It guides the rotor of a quadcopter's outrunner motor and stops it from flying off. Drive torque goes through the rotor's shell, not through this part. Heights are from the motor's mounting face.

- Two 684 bearings, 4 mm bore, sit at 0–4 mm and 18–22 mm.
- A loose sleeve with a 4.1 mm bore stands on the upper bearing and carries the rotor's bell.
- The bell has a 3.98 mm bore from 34.5 to 42.5 mm and is pressed on last. An M2.5 grub screw in its hub, at 40 mm, bears on the shaft.
- A DIN 6799 size 3.2 clip, 0.6 mm thick, goes directly under the lower bearing.
- The plate under the motor is 2.28 mm thick, with an 8.2 mm hole round the shaft and clip; nothing may reach below it.
- Rotor lift: up to 15.8 N upward. Fast turns of the aircraft bend the part by about 0.5 N m.
- 10,000 rpm, damp air, 600 a year.

Bending is the main load. A 4 mm shaft has a section modulus of 6.3 mm³, so 0.5 N m gives 80 MPa, well within stainless 303. That steel also turns easily and resists damp air.

Lift pulls the rotor upward, so the clip under the lower bearing holds it. Its groove is 3.2 mm in diameter and 0.7 mm wide, leaving the clip 0.1 mm of play. The groove's shoulder has 4.5 mm² and sees only 3.5 MPa. It lies outside the bearings, away from the bending.

The shaft is 44.4 mm long. It ends flush with the bell's hub at the top and 1.9 mm below the mounting face, within the plate's thickness. Both ends are turned, with 0.3 mm chamfers to start the presses. The whole length is then ground to one diameter, so that bearings and bell share the same axis.

CAD program (build123d, mm):

```python
"""Motor shaft. The section's heights count from the shaft's lower end, 1.9 mm below the motor's mounting face; SHAFT_Z, CAN_Z, BELL_Z and ADAPTER_Z count from that face. A light press fit in both bearings, the upper one pressed on to a depth stop. The bell goes on last, flush with its end, and the grub screw keeps it there."""

from build123d import *

LEAD = 0.3                                  # lead-in chamfers
SHAFT_D = 4
CAN_Z = 8.8
CAN_H = 20.5
BELL_H = 6.7
PILOT_H = 1
BELL_HUB_H = 5.5
SHAFT_Z = -1.9
CLIP_D = 3.2
CLIP_GROOVE = 0.7
BELL_Z = CAN_Z + CAN_H
BELL_SEAT = BELL_H + PILOT_H
ADAPTER_Z = BELL_Z + BELL_SEAT
SHAFT_L = ADAPTER_Z + BELL_HUB_H - SHAFT_Z


def outline(points, plane=Plane.XY, inset=0):
    """A polygon; a third number rounds that corner."""
    with BuildSketch(plane) as sketch:
        Polygon(*[p[:2] for p in points], align=None)
        for p in points:
            if len(p) > 2:
                fillet(sketch.vertices().sort_by_distance((*p[:2], 0))[0], p[2])
        if inset:
            offset(amount=-inset)
    return sketch.sketch


def section(points):
    """Half the section of a round piece, as (radius, z)."""
    return outline(points, Plane.XZ)


GROOVE_TOP = -SHAFT_Z + 0.05
SHAFT_SECTION = [(0, 0), (SHAFT_D / 2 - LEAD, 0), (SHAFT_D / 2, LEAD), (SHAFT_D / 2, GROOVE_TOP - CLIP_GROOVE), (CLIP_D / 2, GROOVE_TOP - CLIP_GROOVE),
                 (CLIP_D / 2, GROOVE_TOP), (SHAFT_D / 2, GROOVE_TOP), (SHAFT_D / 2, SHAFT_L - LEAD), (SHAFT_D / 2 - LEAD, SHAFT_L), (0, SHAFT_L)]

with BuildPart() as shaft:
    revolve(section(SHAFT_SECTION), Axis.Z)

result = shaft.part
```
